- A lining through a robot joint's hollow motor. It turns with the output, guards the cables and carries the output encoder's ring.
- Datum: the output flange's outer face, z inward.
- Flange: bore Ø31, 10.5 mm long; the tube is held here and enters from outside.
- Rubber shaft seal for Ø30, from z = 16 to 20. It spins round the tube at up to 2,420 rpm, in grease.
- Motor shaft: bore Ø34, from z = 25 to 138.
- Ball bearing, bore 30 mm, from z = 140.1 to 144.1.
- Encoder ring: bore Ø29.18, pressed on; its hub must stop at z = 144.3, which sets the air gap.
- Inside: two 4 mm and two 3 mm leads that twist.
- Rubber edge grommets, pressed 4 mm into both ends of the bore, keep the leads off its edges.
- 2,000 a year.

The seal lip rubs at π × 0.03 × 2,420 / 60 = 3.8 m/s, which would wear a groove in aluminium. So the tube is C45 steel, turned, then hardened and ground to Ø30 where the lip runs.

The bore is Ø26. That leaves a 2 mm wall and 2 mm of air to the motor shaft, and gives the leads room to twist.

At the flange the tube thickens to Ø31.04 for a press fit 10 mm long. The ground length is smaller than the flange's bore, so it passes through without being scratched. A collar 1.5 mm thick stops the tube on the flange face.

At the other end it steps down to Ø29.2 at z = 144.3. The encoder ring is pressed against that shoulder, so its air gap comes from turned lengths and needs no setting. The tube ends at z = 148.5.

CAD program (CadQuery, mm):

```python
"""Large cable tube. Steel, hardened and ground where the rubber shaft seal runs on it.
z runs inward as in the brief, but the output flange's outer face lies at z = -100 here."""

import math
import cadquery as cq

GRIP = 0.01
TUBE_SEAT = 0.5  # the cable tubes are so much thicker in their press seat
BULKHEAD = 8.5
BEARING_WIDTH = 7
SPACER = (10, 8)  # under and over the encoder plate
ENCODER_PLATE = 3
TUBE_BEARING = 4  # wide
PLATE_LIP = 0.6  # that bearing stops on it
TUBE_STEP = 0.4  # the shoulder that the output encoder ring stops on
BEARING_CLAMP = (2, 0.1, 2.5, 2.8)  # on the motor's front bearing: thick, how far the bearing stands proud, its screws from the bore, its rim from the screws


class Module:
    """The sizes of one joint module, and the levels that follow from them."""

    def __init__(self, out, ring, hub, spline, roller, brim, wave_screws, tube, motor):
        self.out = out
        self.wave_screws = wave_screws
        self.tube = tube
        self.seat = out + ring + hub  # the rigid ring stands here
        self.race = self.seat + spline  # the output bearing
        self.hat = self.race + roller  # the flexspline's brim
        self.case = self.hat + brim  # the motor case
        self.bearing = self.case + 1.5
        self.clamp = self.bearing + BEARING_WIDTH
        self.stator = self.clamp + BEARING_CLAMP[0] + 1
        self.rim = self.stator + motor + 1.5  # the motor case meets the bulkhead
        self.plate = self.rim + BULKHEAD + SPACER[0]
        self.shoulder = self.plate + PLATE_LIP + TUBE_BEARING + 0.2  # on the cable tube, clear of its bearing
        self.tube_end = self.plate + ENCODER_PLATE + 6


LARGE = Module(
    out=-100, ring=10, hub=4,
    spline=14, roller=24, brim=4,
    wave_screws=(4, 20, 4, 25),
    tube=(13, 15),
    motor=52)


def broken(points):
    """The corners of an outline. A third number is a chamfer."""
    out = []
    for k, (u, v, *size) in enumerate(points):
        for other in (points[k - 1], points[(k + 1) % len(points)]) if size else ():
            share = size[0] / math.hypot(other[0] - u, other[1] - v)
            out.append((u + (other[0] - u) * share, v + (other[1] - v) * share))
        out += [] if size else [(u, v)]
    return out


def section(points):
    """Half the section of a round piece, as (radius, z)."""
    return cq.Workplane("XZ").polyline(broken(points)).close()


def flange_floor(s):
    return s.seat - s.wave_screws[0] + 0.5


def cable_tube_profile(s):
    (bore, r), seat = s.tube, s.tube[1] + TUBE_SEAT + 2 * GRIP
    return [(bore, s.out - 1.5), (seat + 1, s.out - 1.5), (seat + 1, s.out), (seat, s.out), (seat, flange_floor(s) - 0.5), (r, flange_floor(s) + 0.5),
            (r, s.shoulder, 0.15), (r - TUBE_STEP, s.shoulder), (r - TUBE_STEP, s.tube_end, 0.3), (bore, s.tube_end)]


s = LARGE

result = section(cable_tube_profile(s)).revolve(360, (0, 0, 0), (0, 1, 0))
```
